Seal between a sheet-metal control box and its lift-off lid, on a cart that works among oil, drips and scale dust.

- The box's walls are 2 mm thick and measure 500 x 470 mm outside. Their bare top edges press into the seal.
- The lid is a shallow tray, 504.2 x 474.2 mm inside. The seal is fixed in it and must lie right without measuring.
- With the lid screwed on, its inner face is 5.4 mm above the walls' top edges.
- The walls may be a millimetre or so out of place.
- It must recover after the lid has been off for service, at 0 to 40 °C.
- 60 a year.

A thin sheet edge needs something soft to sink into, and drips rule out open pores, so this is closed-cell foam. Order it as soft nitrile sponge rubber: EPDM swells in oil, and polyethylene foam stays flat once squeezed. At 8 mm thick it is squeezed to 5.4, about a third. That takes up unevenness along the walls.

The outside is 504 x 474 mm, 0.1 mm clear of the lid at each side, so the lid's own rim places it. The band is 12 mm wide. The wall then lands 2 mm in from the outer edge with 8 mm of foam inside it, which covers a wall that is a millimetre out.

It is one closed frame, so no corner joint can leak. A knife plotter suits 60 a year, where a cutting die would hardly pay. A laser would char the rubber, and most nitrile sponge holds PVC, which gives off hydrogen chloride when burnt.

The model, in FreeCAD:

```python
"""Lid gasket."""

import FreeCAD as App
import Part
from FreeCAD import Vector

CASE_W = 500
CASE_T = 2
CASE_R = 2
CASE_L = 470
LID_H = 25
LID_GAP = 2.1  # between wall and lid: the nuts for the lid's screws stand 2 mm out of the box's side walls
GASKET_T = 8
GASKET_W = 12
LID = (CASE_W + 2 * (LID_GAP + CASE_T), CASE_L + 2 * (LID_GAP + CASE_T), LID_H, CASE_T, CASE_R)

width, length = (side - 2 * CASE_T - 0.2 for side in LID[:2])
outer = Part.makeBox(width, length, GASKET_T, Vector(-width / 2, -length / 2, -GASKET_T / 2))
inner = Part.makeBox(
    width - 2 * GASKET_W,
    length - 2 * GASKET_W,
    GASKET_T,
    Vector(-width / 2 + GASKET_W, -length / 2 + GASKET_W, -GASKET_T / 2),
)
gasket = outer.cut(inner)

result = gasket
Part.show(result)
```
